- Job: carry one of the two rails on which a gantry's carriage travels. Twelve are needed a year.
- Datum: middle of the beam's length and width.
- It rests on two welded feet, each 250 mm long and 170 mm wide, centred at ±1,425 mm.
- Welded end caps, 3.04 mm thick, bring the length to 3,100 mm.
- A steel seat strip, 88.9 mm wide, lies on top over a 1.52 mm bed. The strip is 5.9 mm thick.
- Rail screws: 51 M6 at 60 mm pitch, from −1,500 to +1,500 mm, 18 mm outboard of the middle. They reach 12 mm below the rail and should grip the beam too.
- The closed beam is stress relieved in a furnace.
- Moving load: 623 N; it may cause 0.5 mm of sag at mid-span.
- Indoors, dry.

Stiffness decides, not strength. S235 box tube of 152.4 × 101.6 × 4 mm on edge has a second moment of about 6.2 × 10⁶ mm⁴. Over the 2,850 mm between feet, 623 N sags it 0.23 mm. The bending stress is only about 5.5 N/mm².

The tube is sawn to 3,093.9 mm, leaving room for the two caps. Its flat top is about 84 mm wide between the corner radii, enough to back the row of rail screws.

All 51 threads go through the 4 mm top wall. Together with the strip they give each M6 screw 9.9 mm of thread, where the wall alone would give 4 mm. They are cut after the strip is welded on, so that both threads line up.

One 6 mm hole in the underside, at mid-length, lets the capped tube breathe during welding and in the furnace.

The model, in build123d:

```python
"""Front beam."""

from functools import cache
from build123d import *

CAP_T = 3.04
TUBE_W, TUBE_H, TUBE_R = 101.6, 152.4, 9
TUBE_WALL = 4
VENT = 6
BEAM_L, BEAM_Y = 3100, 200
BEAM_VENT = (0, 0, -TUBE_H / 2)  # the capped tube breathes here while it is welded and stress relieved
RAIL_Y, RACK_Y = 218, 170  # rail middles; the rack's pitch line
RAIL_PITCH = 60
X_RAIL_L = 3080
X_RAIL_END = 40
RACK_L = 2000
RACK_HOLE_PITCH = 125
RACK_HOLE_Y = 14
X_RACK = (RACK_L, X_RAIL_L - RACK_L)  # two matched lengths, drawn as one
TOP = (Align.CENTER, Align.CENTER, Align.MAX)
CUT = Mode.SUBTRACT


def hole_row(length, end, pitch):
    return [end + pitch * k for k in range(int((length - end - 10) // pitch) + 1)]


def rack_holes(lengths):
    return [k * RACK_L + x for k, length in enumerate(lengths) for x in hole_row(length, RACK_HOLE_PITCH / 2, RACK_HOLE_PITCH)]


def frame_at(origin, z, x=None):
    """A place whose z axis points along z."""
    return Location(Plane(origin, x or ((0, 1, 0) if z[0] else (1, 0, 0)), z))


def drilled(d, depth):
    Cylinder(d / 2, depth, align=TOP, mode=CUT)


def tube(length):
    """Box tube along z about its middle, its narrow side along x."""
    with BuildPart() as bar:
        with BuildSketch():
            RectangleRounded(TUBE_W, TUBE_H, TUBE_R)
            RectangleRounded(TUBE_W - 2 * TUBE_WALL, TUBE_H - 2 * TUBE_WALL, TUBE_R - TUBE_WALL, mode=CUT)
        extrude(amount=length / 2, both=True)
    return bar.part


RAIL_HOLES = [x - X_RAIL_L / 2 for x in hole_row(X_RAIL_L, X_RAIL_END, RAIL_PITCH)]
RACK_HOLES = [x - X_RAIL_L / 2 for x in rack_holes(X_RACK)]
SEAT_THREADS = {"Front": [(x, BEAM_Y - RAIL_Y) for x in RAIL_HOLES],
                "Rear": [(x, RAIL_Y - BEAM_Y) for x in RAIL_HOLES] + [(x, RACK_Y + RACK_HOLE_Y - BEAM_Y) for x in RACK_HOLES]}


def beam(which):
    with BuildPart() as bar:
        with Locations(Plane.YZ):
            add(tube(BEAM_L - 2 * CAP_T))
        with Locations(frame_at(BEAM_VENT, (0, 0, -1))):
            drilled(VENT, TUBE_WALL)
        with Locations([(x, y, TUBE_H / 2) for x, y in SEAT_THREADS[which]]):
            drilled(6, TUBE_WALL)
    return bar.part


@cache
def make_front_beam():
    return beam("Front")


result = make_front_beam()
```
